The obstacle sensor on a drone's back is a two-part pod, open at the front. Please design the piece that closes it. The pod's front edge is the datum plane, and its outline there is a flat oval, 23.4 wide and 12.2 high, with fully round ends. The opening inside it is about 21.5 x 10.4.

An infrared lamp, 3 mm across, looks forward along the oval's centre. Its rounded tip ends 0.36 ahead of the datum plane, and its flange begins 3.8 behind it. The beam must leave without being clipped, and the lamp must not stand out where it would be knocked. The piece should also find its own place on the pod, since it is glued by hand. It carries no load but a brush with grass. Quantity: 200,000 a year.

A small visible cap with one hole suits ABS, injection moulded and pulled straight forward.

The rim repeats the pod's oval, 23.4 x 12.2, and stands 1 mm ahead of the joint with its front edge eased. A spigot of 21.2 x 10 enters the opening to a depth of 1.8. It places the piece to about 0.15 sideways and 0.2 up or down, gives the glue a wall to hold, and stops well short of the lamp's flange. Only the lamp's rounded tip stands in the hole, so it stays clear even then.

The face is sunk 0.4 behind the rim with sloped sides, so the rim takes the knocks. The spigot is hollow from behind. That leaves a front plate about 1 mm thick and side walls of about 1.15, which cool evenly.

The lamp's hole is 3.2 across and flares forward to about 4.7 at the sunk face. The lamp's tip ends 0.24 behind that face, so it is protected, and the flare lets the beam spread.

The part in CadQuery (millimetres):

```python
"""Sensor face, drawn in its place on the drone: the datum plane is y = -51.4, ahead is -y, and the oval's centre is at x = 0, z = 62.6."""

import math
import cadquery as cq

WALL = 0.95
SHELL = 1.0
SENSOR = [(-51.4, 11.7, 6.1), (-27.5, 13, 7.6), (-18.2, 10.8, 5.6)]
SENSOR_Z = 62.6


def lean(height, draft):
    return abs(height) * math.tan(math.radians(draft))


def stack(levels):
    """A solid ruled through ovals (y, inset)."""
    w = levels[0][0]
    solid = cq.Workplane("XZ", origin=(0, w, SENSOR_Z))
    for level, by in levels:
        solid = solid.workplane(offset=w - level).slot2D(2 * (half - by), 2 * (high - by))
        w = level
    return solid.loft(ruled=True)


def prism(by, w0, w1, draft):
    """The outline stands at w0 and leans in by the draft on its way to w1."""
    return stack([(w0, by), (w1, by + lean(w1 - w0, draft))])


y, half, high = SENSOR[0]

opening = (
    cq.Workplane("XY", origin=(0, 0, SENSOR_Z))
    .polyline([(0, y - 1), (2.8, y - 1), (1.6, y + 0.1), (1.6, y + 1), (0, y + 1)])
    .close()
    .revolve(360, (0, 0, 0), (0, 1, 0))
)

face = (
    stack([(y, 0), (y - 0.7, 0.02), (y - 1, 0.25)])
    .union(prism(SHELL + 0.1, y - 0.1, y + 1.8, 0.5))  # spigot
    .cut(prism(1, y - 1.1, y - 0.6, 15))
    .cut(prism(SHELL + WALL + 0.3, y + 2, y + 0.4, 0.5))
    .cut(opening)
)

result = face
```
